Two of these carry a 3.8 kg walking suit on the shoulders, ten a year. If a leg band pulls hard, one strap can see 140 N.

Take the midpoint of its two M4 screws on the back plate as datum. The screws stand 20 mm apart, one above the other, on a plate ear 44 mm high. They come from outside and enter round-base nuts on the wearer's side, whose barrels are 5.5 mm across and 4 mm long. The shoulder's top lies 140 mm above the datum and the chest 218 mm ahead of it. In front, a 32 mm long ladder lock on 25 mm webbing is centred 31 mm above the datum, and must not press on the chest. The webbing is sewn to this part and ends 24 mm above the datum, short of the ear, so this part alone takes the load to the screws.

The 25 mm webbing could carry the load, but it would cut into the shoulder. I put a padded strap under it, 50 mm wide, which halves the pressure. It is cut flat from 4 mm padded fabric and bends over the shoulder when worn, about 438 mm from end to end along its middle line.

The thickness matches the nut barrels. Each barrel passes through a 6.2 mm hole and meets the plate, so the screws pull up metal to metal and do not crush the padding. Across a hole, 140 N on 43.8 by 4 mm is 0.8 MPa.

Behind, the strap ends level with the lower edge of the plate's ear. In front it runs 21 mm below the ladder lock, so the lock's hard edge always has padding under it.

The part in build123d (millimetres):

```python
"""Shoulder strap, as worn: x forward, y up from the floor, z to the wearer's right.
The brief's datum, between the screws on the plate's face, is at (-63.5, 1384, 0)."""

import math
from collections import namedtuple
from build123d import *

CUT, KEEP = Mode.SUBTRACT, Mode.INTERSECT
RIGHT, LEFT = -1, 1  # the wearer walks toward +x
SIDES = (RIGHT, LEFT)
CHEST_BACK = -57
CHEST_FRONT = 153
WEB_T = 1.5
PAD_T = 5
SHOULDER_T = 4
SHOULDER_W = 50
TEE_HOLE = 6.2
PLATE_X = CHEST_BACK - PAD_T - WEB_T  # the face of the back plate toward the wearer
SHOULDER_FIX_Z = 1384
SHOULDER_FIX_GAP = 20
EAR_H = 44
Strap = namedtuple("Strap", "path width thick holes slope tail", defaults=((), 0, None))


def crease(thick, skew, angle, radius):
    """The length that a fold takes along the strip."""
    return math.radians(abs(angle)) * (radius + thick / 2) / math.cos(math.radians(skew))


def fold_lines(thick, f):
    """Where a fold begins and ends in the blank: y along the crease."""
    return [f.place * Pos(way * crease(thick, *f[1:]) / 2, 0) * Rot(0, 0, f.skew) for way in (-1, 1)]


def fold_pivot(thick, f):
    return Pos(0, 0, thick + f.radius if f.angle > 0 else -f.radius)


def part_way(thick, f, share):
    """The section so far round a fold, seen from its first."""
    pivot, drift = fold_pivot(thick, f), crease(thick, *f[1:]) * math.sin(math.radians(f.skew))
    return pivot * Rot(0, -f.angle * share, 0) * pivot.inverse() * Pos(0, -drift * share)


def folded(thick, folds):
    """Where the blank lies beyond these folds."""
    place = Location()
    for f in folds:
        before, after = fold_lines(thick, f)
        place = Plane(place * before * part_way(thick, f, 1) * after.inverse()).location
    return place


SHOULDER_TOP, SHOULDER_BACK, SHOULDER_FRONT = 1524, PLATE_X + SHOULDER_T, CHEST_FRONT + WEB_T
SHOULDER_STRAP = Strap([(SHOULDER_FRONT, 1378, 0), (SHOULDER_FRONT, 1472, 60), (108, SHOULDER_TOP, 60), (15, SHOULDER_TOP, 90),
                        (SHOULDER_BACK, 1432, 80), (SHOULDER_BACK, SHOULDER_FIX_Z - EAR_H / 2, 0)], SHOULDER_W, SHOULDER_T,
                       [(SHOULDER_BACK, SHOULDER_FIX_Z + s * SHOULDER_FIX_GAP / 2, 0, TEE_HOLE) for s in SIDES])
HANGING = Rot(0, 90, 0)  # turns x to -z, and z to x


def strap_path(s):
    with BuildLine() as line:
        FilletPolyline([corner[:2] for corner in s.path], radius=[corner[2] for corner in s.path[1:-1]])
    return line.wire()


def strip(s):
    """Flat after flat, with a round fold between each two; a skew fold runs on as a helix."""
    start = [(0, s.width / 2), (0, -s.width / 2)]
    with BuildPart() as part:
        for k, f in enumerate(s.folds):
            place, (before, after) = folded(s.thick, s.folds[:k]), fold_lines(s.thick, f)
            span, steps = s.width / math.cos(math.radians(f.skew)), 3 + int(abs(f.angle) / 20)
            with BuildSketch(place):
                Polygon(*start, *(tuple((before * Pos(0, y)).position)[:2] for y in (-span / 2, span / 2)), align=None)
            extrude(amount=s.thick)
            if f.angle:
                for step in range(steps + 1 if f.skew else 1):
                    with BuildSketch(place * before * part_way(s.thick, f, step / steps) * Pos(0, 0, s.thick / 2) * HANGING):
                        Rectangle(s.thick, span)
                if f.skew:
                    loft()
                else:
                    revolve(axis=(place * before * fold_pivot(s.thick, f) * Rot(0, 0, 180 * (f.angle > 0))).y_axis, revolution_arc=abs(f.angle))
            start = [tuple((after * Pos(0, y)).position)[:2] for y in (span / 2, -span / 2)]
    return part.part


s = SHOULDER_STRAP

path, rise = strap_path(s), 300 * math.tan(math.radians(s.slope))
end = Plane(path @ 1 + Vector(0, 0, (path @ 1).X * rise / 300), path % 1, (path % 1).cross(Vector(0, 0, 1)))
tail = s.tail and end.location * strip(s.tail)
holes = [(Plane((x, y, across), z_dir=path.tangent_at(Vector(x, y)).cross(Vector(0, 0, 1))), d) for x, y, across, d in s.holes]
with BuildPart() as part:
    with BuildSketch():
        with BuildLine():
            add(path)
            offset(amount=s.thick, side=Side.RIGHT)
        make_face()
    extrude(amount=s.width / 2 + abs(rise), both=True)
    if s.slope:
        with BuildSketch(Plane.XZ):
            Polygon((-300, -rise - s.width / 2), (300, rise - s.width / 2), (300, rise + s.width / 2), (-300, -rise + s.width / 2), align=None)
        extrude(amount=300, both=True, mode=KEEP)
        inside = part.faces().filter_by(lambda face: all(path.distance_to((v.X, v.Y)) < 0.01 for v in face.vertices()))
        thicken(inside[0], amount=-s.thick, mode=Mode.REPLACE)  # the edges are square to the webbing
        thicken(inside[1:], amount=-s.thick)
    for plane, d in holes:
        with Locations(plane):
            Cylinder(d / 2, 2 * s.thick + 1, mode=CUT)
    if s.tail:
        add(tail)

result = part.part
```
